A 48 kg vacuum pump sits deep in an oven's base. For service, one person must draw it out at the rear until a hoist can reach its lifting eye, about 500 mm.

- The pump stands on four rubber buffers with M8 studs, 6 mm long, at the corners of a rectangle 231 wide and 240 deep.
- The part slides on a flat steel floor between two guides, 292 mm apart. Their lips reach over its edges, 9.7 mm above the floor. The guides end 294 mm behind the rear buffers.
- Two M5 nuts in the floor, 200 mm apart, lie 249 mm behind the rear buffers and hold it in service.
- The rear panel is 337 mm behind the rear buffers.
- Drawn out, the pump's weight hangs about 75 mm beyond the floor's edge.
- Indoors, dry. One for each of 60 ovens a year.

The sled has to be low, stiff when it overhangs, and thick enough for a thread. One 6.35 mm plate does all three: it passes under the guides' lips with 3 mm to spare, and takes the 6 mm studs in tapped M8 holes without their touching the floor. At 290 mm wide it has 1 mm of play each side.

Drawn out, the rear buffers carry half of the pump's 467 N about 195 mm beyond the floor's edge, and bend the plate with 45 N·m. Its own overhanging weight adds 12 N·m. Two windows of 170 × 230 mm save weight and leave 120 mm of width there, so the stress is about 71 N/mm², under a third of the steel's yield point. The guides' lips hold the inner end down.

The guides alone don't stop the sled at 500 mm: 125 mm further, its inner end would leave the lips and the pump would fall. So the plate has a tapped M5 hole in the middle of its inner end, 20 mm from the edge. A screw there, too short to reach the floor, holds a 3 mm steel wire rope, 560 mm long between its eyes. The other eye is screwed to the floor 40 mm ahead of the sled's inner end, so the rope comes taut at 500 mm. The floor's designer is asked for an M5 nut at that place, on the sled's middle line.

The rear end is folded up 75 mm, with a 110 × 28 mm slot as a handle. Two 6.6 mm holes take the M5 screws. It is laser cut and folded from S235, then zinc plated, because paint would scrape off in the guides.

The part in build123d (millimetres):

```python
"""Pump sled. Drawn out by its grip, it brings the pump's lifting eye outside the cabinet.

It is drawn in its place in the oven: x from the oven's middle, y from the face of its door toward the rear, z up from the ground.
The rear buffers are at y = 930.9, and the floor is at z = 144.02."""

import math
from build123d import *

BOTH = (-1, 1)
CUT = Mode.SUBTRACT
T = 1.52
TUBE = 50.8
M6_CLEAR = 6.6
CASTOR_H = 79
PAD_T = 12.7
BASE_Z = CASTOR_H + PAD_T
BASE_TOP = BASE_Z + TUBE
FLOOR_Z = BASE_TOP + T
KF_Y = 905
KF_GAP = 3.9
VALVE_A = 65
TRAP_A = 75
PUMP_INLET = -173
PUMP_FEET = (240, 231)
SLED_T = 6.35
SLED_W = 290
SLED_Y0 = 600
SLED_Y1 = 1225
SLED_GRIP = 75
VACUUM_X = 260
TRAP_Y = KF_Y + KF_GAP + TRAP_A
PUMP_X, PUMP_Y = VACUUM_X - TRAP_A - KF_GAP - VALVE_A, TRAP_Y + PUMP_INLET
BUFFERS = [Pos(PUMP_X + s * PUMP_FEET[1] / 2, PUMP_Y + k * PUMP_FEET[0] / 2, FLOOR_Z + SLED_T) for k in BOTH for s in BOTH]
SLED_SCREWS = [Pos(PUMP_X + s * 100, SLED_Y1 - 45, FLOOR_Z + SLED_T) for s in BOTH]
ROPE_SCREW = Pos(PUMP_X, SLED_Y0 + 20, FLOOR_Z + SLED_T)


def filleted(points, closed):
    """Lines and arcs through (point, radius) pairs."""
    ends, count = [], len(points)
    for k, (point, radius) in enumerate(points):
        if not radius or not closed and k in (0, count - 1):
            ends.append((point, None, point))
            continue
        back, ahead = (points[k - 1][0] - point).normalized(), (points[(k + 1) % count][0] - point).normalized()
        half = math.acos(back.dot(ahead)) / 2
        leg = radius / math.tan(half)
        ends.append((point + back * leg, point + (back + ahead).normalized() * (radius / math.sin(half) - radius), point + ahead * leg))
    edges = []
    for k, (start, middle, end) in enumerate(ends):
        if middle is not None:
            edges.append(Edge.make_three_point_arc(start, middle, end))
        following = ends[(k + 1) % count][0]
        if (closed or k < count - 1) and (following - end).length > 1e-6:
            edges.append(Edge.make_line(end, following))
    return Wire(edges)


def outline(points):
    """A face through corners (u, v) or (u, v, radius)."""
    return Face(filleted([(Vector(p[0], p[1]), p[2] if len(p) > 2 else 0) for p in points], True))


def oblong(width, height, radius=0, u=0, v=0):
    return outline([(u + a * width / 2, v + b * height / 2, radius) for a, b in ((-1, -1), (1, -1), (1, 1), (-1, 1))])


def folded(points, t=T, r=None):
    """Section of a bent sheet. The points run along one face, with the metal on their left; r is the inside radius."""
    r, line = r or t, [Vector(*p) for p in points]
    normals = [Vector(0, 0, 1).cross(b - a).normalized() for a, b in zip(line, line[1:])]
    near, far = [], []
    for point, before, after in zip(line, [normals[0], *normals], [*normals, normals[-1]]):
        turn, other = before.cross(after).Z, point + (before + after) * (t / (1 + before.dot(after)))
        radii = (0, 0) if abs(turn) < 1e-9 else (r + t, r) if turn > 0 else (r, r + t)
        near.append((point.X, point.Y, radii[0]))
        far.append((other.X, other.Y, radii[1]))
    return outline(near + far[::-1])


def extruded(plane, way, sketch, start, end, mode):
    faces = sketch if isinstance(sketch, list) else [sketch]
    extrude([Pos(Vector(way) * start) * plane.location * face for face in faces], amount=end - start, dir=way, mode=mode)


def along_x(sketch, start, end, mode=Mode.ADD):
    """Extrudes a sketch in y and z."""
    extruded(Plane.YZ, (1, 0, 0), sketch, start, end, mode)


def along_y(sketch, start, end, mode=Mode.ADD):
    """Extrudes a sketch in x and z."""
    extruded(Plane.XZ, (0, 1, 0), sketch, start, end, mode)


def along_z(sketch, start, end, mode=Mode.ADD):
    """Extrudes a sketch in x and y."""
    extruded(Plane.XY, (0, 0, 1), sketch, start, end, mode)


def drilled(places, diameter, depth):
    """Holes that go into each place along its -z."""
    with Locations(*places):
        Cylinder(diameter / 2, depth, align=(Align.CENTER, Align.CENTER, Align.MAX), mode=CUT)


with BuildPart() as sled:
    along_z(oblong(SLED_W, SLED_Y1 - SLED_Y0 - 25, 8, PUMP_X, (SLED_Y0 + SLED_Y1 - 25) / 2), FLOOR_Z, FLOOR_Z + SLED_T)
    along_x(folded([(SLED_Y1 - 30, FLOOR_Z), (SLED_Y1, FLOOR_Z), (SLED_Y1, FLOOR_Z + SLED_GRIP)], SLED_T, 9), PUMP_X - 80, PUMP_X + 80)
    along_y(oblong(110, 28, 14, PUMP_X, FLOOR_Z + SLED_GRIP - 28), SLED_Y1 - SLED_T, SLED_Y1, CUT)
    along_z([oblong(170, 230, 20, PUMP_X, SLED_Y0 + y) for y in (155, 425)], FLOOR_Z, FLOOR_Z + SLED_T, CUT)
    drilled(BUFFERS, 8, SLED_T)  # M8
    drilled(SLED_SCREWS, M6_CLEAR, SLED_T)
    drilled([ROPE_SCREW], 5, SLED_T)  # M5, for the rope that stops the sled at 500

result = sled.part
```
